Two beams in line must be joined into one stiff bar, with drill sleeves passing between them. The datum is the bar's midpoint, on the beams' flat front; x runs toward the knee.

1. The beams are 8 mm high, centred on the axis. They cover x = -76 to -3.5 and x = 42 to 76.
2. Fixings in the beams: M2.5 threads at x = -62.5, -33, -12, 47 and 62.5; 2 mm dowels at -66, -51, 51 and 66, standing 1.5 mm proud.
3. Sleeves of 5.5 mm, the middle one of 7 mm, cross the datum face with their axes at x = 6.4 to 22.4, leaning 42 degrees toward the hip as they go forward. They move up and down, and their edges sweep 22.3 mm above and below the axis. The block that holds them runs 0.25 mm behind the datum face.
4. Working load between the beams: up to 9 N·m about the vertical.
5. It gets wiped with disinfectant. Yearly need: 20.

The sleeves sweep across the bar's axis, so the joint cannot run straight. It drops below them as a U: the opening runs from x = -7 to 34, its floor lies 25 mm below the axis, and the top stays open.

The load twists the U's upright limbs. At 7 x 3 mm they see 9,000/(0.25 x 7 x 3²) = 570 MPa of shear, equal to about 990 MPa in tension. At that size aluminium and soft stainless are ruled out, and only a steel such as 420, hardened to 45 HRC, would hold: it yields at about 1,200 MPa.

Even in steel a 3 mm plate, with its opening from x = -0.5, is not stiff. Under 9 N·m its limbs twist by 2 x 9,000 x 21/(77,000 x 46) = 0.11 rad and its floor bends by 9,000 x 34.5/(200,000 x 15.75) = 0.10 rad, which puts the beams about 12 degrees out of line. So the plate is 10 mm thick: its limbs twist by 2 x 9,000 x 21/(77,000 x 650) = 0.0076 rad and its floor bends by 9,000 x 41/(200,000 x 583) = 0.0032 rad, about 0.6 degrees in all. Over those 10 mm the sleeves lean 9 mm toward the hip. The opening therefore starts at x = -7, with the hip-side limb from -14 to -7, and the sleeves pass 0.8 mm clear. The screw heads sit 1 mm deep in the plate, so that M2.5 x 12 screws reach 3 mm into the beams and no further, for other holes cross the threads there. At 7 x 10 mm the limbs see only 9,000/(0.23 x 10 x 7²) = 80 MPa of shear, equal to about 140 MPa in tension. Soft stainless 304 yields at about 210 MPa and is as stiff, so the plate is made of that. It needs no hardening, and resists wiping once passivated.

The outline is laser cut from 12 mm plate. Both faces are milled to leave 10 mm, the back flat within 0.1 mm, to stay clear of the sleeves' block. The chamfer and holes are milled next. The 0.5 mm chamfer round the front outline matters at the hip-side limb: with it the slanted sleeves pass about 0.8 mm clear. Five 2.9 mm holes take the screws, with 5.5 mm recesses for their heads. Four blind 2.03 mm holes fit the dowels, which keep the beams in line.

The part in CadQuery (millimetres):

```python
"""Front plate. Ties the beams together; its drop leaves the drill sleeves free. x runs toward the knee and y up; z = 0 lies on the beams."""

import cadquery as cq

EDGE = 0.5  # chamfer round the front outline
PLAY = 0.03  # running and slip fits
BEAM_H = 8
UPRIGHT_X = 47
LIFT_X = -12  # plate screw above the hip-side limb
WINDOW_X = (-62.5, -33, 62.5)
PLATE_T, PLATE_END, PLATE_R, PLATE_HOLE_D = 10, 68, 1, 2.9
PLATE_SEAT_D, PLATE_SEAT_L = 5.5, 1  # recesses for the screw heads: M2.5 x 12 screws reach 3 mm into the beams
DROP_X, DROP_Z, LIMB = (-14, 41), -32, 7  # the hip-side limb stands clear of the slanted sleeves
PLATE_SCREW_X = (*WINDOW_X, LIFT_X, UPRIGHT_X)
DOWEL_X = (-66, -51, 51, 66)
DOWEL_D = 2
DOWEL_OUT = 1.5
DOWEL_ROOM = 0.7  # beyond each end of a dowel

PLATE_DOWEL_L = DOWEL_OUT + DOWEL_ROOM
PLATE_OUTLINE = [
    (-PLATE_END, BEAM_H / 2), (-PLATE_END, -BEAM_H / 2), (DROP_X[0], -BEAM_H / 2), (DROP_X[0], DROP_Z), (DROP_X[1], DROP_Z), (DROP_X[1], -BEAM_H / 2),
    (PLATE_END, -BEAM_H / 2), (PLATE_END, BEAM_H / 2), (DROP_X[1] - LIMB, BEAM_H / 2), (DROP_X[1] - LIMB, DROP_Z + LIMB),
    (DROP_X[0] + LIMB, DROP_Z + LIMB), (DROP_X[0] + LIMB, BEAM_H / 2)]

result = (
    cq.Workplane("XY")
    .polyline(PLATE_OUTLINE).close()
    .extrude(PLATE_T)
    .edges("|Z").fillet(PLATE_R)
    .faces(">Z").edges().chamfer(EDGE)
    # screws, from the front
    .copyWorkplane(cq.Workplane("XY", origin=(0, 0, PLATE_T)))
    .pushPoints([(x, 0) for x in PLATE_SCREW_X])
    .cboreHole(PLATE_HOLE_D, PLATE_SEAT_D, PLATE_SEAT_L)
    # dowels, from the beams
    .copyWorkplane(cq.Workplane("XY"))
    .pushPoints([(x, 0) for x in DOWEL_X])
    .circle((DOWEL_D + PLAY) / 2)
    .cutBlind(PLATE_DOWEL_L)
)
```
